- Middle of a servo motor's frame: holds the stator, carries its heat to the outside and joins the two end shields.
- Datum: joint with the front shield, z = 0, on the shaft axis. The rear shield's joint is at z = 77.
- Stator: 60.09 mm (+0.08 / -0.005) across, z = 0 to 70, with a 3 mm wide nib out to radius 31.6 at 252 degrees. It must stay tight up to 120 °C and not distort the front joint.
- Both shields have a register 63 H7, 3.5 mm deep.
- M4 screws reach 8 mm in: four at (±30.5, ±17) in front, four at (±17, ±30.5) behind.
- Four M5 mounting screws at (±29, ±29) ahead of this part need free room along its corners.
- Peak torque reaction: 5.2 N m.
- Room: 80 mm square. Quantity: 3,000 a year.

The section is the same from end to end, so I extrude it in 6063-T6, saw it and turn the fits. Casting would put draft in the very bore that must grip.

The outside is 70 mm square, with corner channels that leave 7 mm round each M5 screw's centre line. The wall is 4 mm at their roots. The extrusion also gives the groove for the nib, 3.4 mm wide.

The bore is 60 mm ±0.015, so the least grip is 0.07 mm. Aluminium outgrows steel by about 0.66 µm per kelvin on this diameter, so the fit lasts to about 126 °C. Peak torque is only 173 N at the rim, which friction carries; the nib just clocks the stack.

A 58.5 mm shoulder stops the stator at z = 0. For the next 7 mm the bore is 60.3 mm, free of the largest stator, and it then tapers to 60 mm over 1 mm, so that the shrink fit does not swell the front spigot. The M4 threads are 9.2 mm deep.

CAD program (CadQuery, mm):

```python
"""Stator housing."""

import math
import cadquery as cq

BODY = 70
FRONT_L = 38
HOUSING_L = 77
CHANNEL_WALL, CHANNEL_ROOT, CHANNEL_FILLET, BODY_EDGE = 22, 34, 2, 3
TIE_FAR = 30.5
TIE_NEAR = 17
TIE_GRIP = 8
REGISTER_D = 63
SPIGOT_L = 3
SPIGOT_PLAY = 0.03
LEAD_IN = 0.5
QUARTERS = [(1, 1), (-1, 1), (-1, -1), (1, -1)]
FRONT_TIES = [(a * TIE_FAR, b * TIE_NEAR) for a, b in QUARTERS]
REAR_TIES = [(y, x) for x, y in FRONT_TIES]
STACK_X = 38
STATOR_D = 60
SHOULDER_D = 58.5
FREE_BORE_D, FREE_BORE_L = 60.3, 8  # the shrink fit starts behind this, so that it does not swell the front spigot
NIB_W, NIB_TOP, NIB_ANGLE = 3, 31.6, 252  # a nib on each sheet keys the stack to a groove of the housing
NIB_PLAY, NIB_CORNER = 0.4, 0.5


def lean(length, draft):
    return length * math.tan(math.radians(draft))


def turned(points):
    """A half section of (radius, z) corners, revolved about Z."""
    return cq.Workplane("XZ").polyline(points).close().revolve(360, (0, 0, 0), (0, 1, 0))


def tapped(size, depth):
    """Half section of a blind tapped hole that runs down from z = 0, with the drill's run-on and point."""
    pitch = {3: 0.5, 4: 0.7}[size]
    core, floor = (size - pitch) / 2, -depth - 2 * pitch
    return [(0, 0), (size / 2, 0), (size / 2, -depth), (core, -depth), (core, floor), (0, floor - lean(core, 20))]


def axis_distance(edge):
    return math.hypot(edge.Center().x, edge.Center().y)


def body(z, length):
    """Square with four channelled corners."""
    base = cq.Workplane("XY", origin=(0, 0, z))
    return (
        base.rect(BODY, 2 * CHANNEL_WALL).extrude(length)
        .union(base.rect(2 * CHANNEL_WALL, BODY).extrude(length))
        .union(base.circle(CHANNEL_ROOT).extrude(length))
        .edges("|Z").filter(lambda e: axis_distance(e) > BODY / 2 + BODY_EDGE)
        .fillet(BODY_EDGE)
        .edges("|Z").filter(lambda e: abs(axis_distance(e) - CHANNEL_ROOT) < 0.01)
        .fillet(CHANNEL_FILLET)
    )


REGISTER_LEAD_IN = 0.3
SPIGOT_R = (REGISTER_D - SPIGOT_PLAY) / 2
SPIGOT = [(SPIGOT_R - REGISTER_LEAD_IN, SPIGOT_L), (SPIGOT_R, SPIGOT_L - REGISTER_LEAD_IN), (SPIGOT_R, 0), (BODY, 0)]
SHOULDER_Z = STACK_X - FRONT_L
HOUSING_BORE = [(STATOR_D / 2 + LEAD_IN, HOUSING_L + SPIGOT_L), (STATOR_D / 2, HOUSING_L + SPIGOT_L - 2 * LEAD_IN)]
FREE_BORE = [(STATOR_D / 2, SHOULDER_Z + FREE_BORE_L), (FREE_BORE_D / 2, SHOULDER_Z + FREE_BORE_L - 2 * LEAD_IN), (FREE_BORE_D / 2, SHOULDER_Z)]
TIE_THREAD = TIE_GRIP + 1.2


def housing_extrusion():
    """As extruded, with the groove for the stator's nibs."""
    length = HOUSING_L + 2 * SPIGOT_L
    base = cq.Workplane("XY", origin=(0, 0, -SPIGOT_L))
    groove = (
        base.center(NIB_TOP + NIB_PLAY - NIB_W, 0)
        .rect(2 * NIB_W, NIB_W + NIB_PLAY)
        .extrude(length)
        .edges("|Z").fillet(NIB_CORNER)
        .rotate((0, 0, 0), (0, 0, 1), NIB_ANGLE)
    )
    return body(-SPIGOT_L, length).cut(base.circle(SHOULDER_D / 2).extrude(length)).cut(groove)


tie_hole = turned(tapped(4, TIE_THREAD)).val()
front_holes = (
    cq.Workplane(cq.Plane(origin=(0, 0, 0), xDir=(1, 0, 0), normal=(0, 0, -1)))
    .pushPoints(FRONT_TIES)
    .eachpoint(lambda loc: tie_hole.moved(loc), useLocalCoordinates=True)
)
rear_holes = (
    cq.Workplane("XY", origin=(0, 0, HOUSING_L))
    .pushPoints(REAR_TIES)
    .eachpoint(lambda loc: tie_hole.moved(loc), useLocalCoordinates=True)
)

result = (
    housing_extrusion()
    .cut(turned([*[(r, -z) for r, z in SPIGOT], (BODY, -SPIGOT_L)]))
    .cut(turned([*[(r, HOUSING_L + z) for r, z in SPIGOT], (BODY, HOUSING_L + SPIGOT_L)]))
    .cut(turned([(0, HOUSING_L + SPIGOT_L), *HOUSING_BORE, *FREE_BORE, (0, SHOULDER_Z)]))
    .cut(front_holes)
    .cut(rear_holes)
)
```
